This piece closes the free end of a cabasa's hollow head, keeps the bead loops on and lets the chamber's sound out. We need 10,000 a year. More head sizes will follow, so avoid tooling tied to one size.

Datum: its inner face and the head's axis.
- A wooden post, 35.8 mm across, seats on the inner face.
- An M6 screw on the axis pulls the disc down with 1,500 N. Its head is 16.5 mm across and 3.8 mm high, seats 5.5 mm out from the datum and must lie below the outer face.
- A steel cylinder, bore 89.5 mm and wall 0.46 mm, reaches 2.0 mm past the datum into the disc. It must turn with the disc but carry none of the screw's pull.
- Steel balls of 6 mm run round it, centres 48.7 mm from the axis.

The rim takes 100 N taps. Indoor air varies from 40 to 65 % humidity. The head must fit a 125 mm square pocket. The opposite end will copy your openings.

Routed beech needs no mould for each size. It is cut from both faces with the grain in the disc's plane, then sanded and painted.

The screw's seat leaves 5.5 mm of wood. A recess 4.5 mm deep sinks the head 0.7 mm and makes the disc 10 mm thick. The recess is 18 mm across, and the hole 6.6 mm.

Pressed balls reach 51.7 mm from the axis, so a 105 mm disc covers them. Its rim is rounded 3 mm outside, for the palm, and 1.5 mm inside.

Between 40 and 65 % humidity, beech moves up to 0.8 mm a side at the cylinder. The groove is therefore 2.4 mm wide, with 0.97 mm of elastic adhesive on each side of the steel. Its 2.5 mm depth leaves 0.5 mm beyond the steel's edge, so the disc seats on the post.

Five 13 mm ports on a 67 mm circle open the chamber between post and cylinder. They leave 3.8 mm of wood beside the groove. The sixth place is blank.

CAD program (CadQuery, mm):

```python
"""Top disc."""

import cadquery as cq

DISC_D = 105
DISC_T = 10
RIM_R = 3
INNER_RIM_R = 1.5  # on the side of the chains
PORT_D = 13
PORT_CIRCLE = 67
PORTS = 5
PORT_STEP = 60
BLANK_AT = 90  # the sixth place has no port
EDGE_BREAK = 0.3
RECESS_D = 18
RECESS_DEPTH = 4.5  # the screw's head lies just under the face
SCREW_HOLE = 6.6  # clearance for M6, ISO 273
GROOVE_W = 2.4  # the cylinder's edge stands in its middle, in elastic adhesive, with room on both sides for the wood to move
GROOVE_DEPTH = 2.5
SHELL_BORE = 89.5
SHEET = 0.46
WALL_R = (SHELL_BORE + SHEET) / 2  # to the middle of the sheet
GROOVE_R = WALL_R


def disc_blank():
    """What both discs share. The inner face lies on z = 0."""
    disc = (
        cq.Workplane("XY")
        .circle(DISC_D / 2)
        .extrude(DISC_T)
        .faces(">Z").edges().fillet(RIM_R)
        .faces("<Z").edges().fillet(INNER_RIM_R)
        .faces(">Z").workplane()
        .polarArray(PORT_CIRCLE / 2, BLANK_AT + PORT_STEP, PORT_STEP, PORTS, fill=False)
        .hole(PORT_D)
        .faces(">Z").edges(cq.selectors.RadiusNthSelector(0)).chamfer(EDGE_BREAK)
    )
    # groove for the cylinder's edge
    groove = (
        cq.Workplane("XY")
        .circle(GROOVE_R + GROOVE_W / 2)
        .circle(GROOVE_R - GROOVE_W / 2)
        .extrude(GROOVE_DEPTH)
    )
    return disc.cut(groove)


result = (
    disc_blank()
    .faces(">Z").workplane(origin=(0, 0, DISC_T))
    .cboreHole(SCREW_HOLE, RECESS_D, RECESS_DEPTH)
    .faces(">Z").edges(cq.selectors.RadiusNthSelector(1)).chamfer(EDGE_BREAK)
)
```
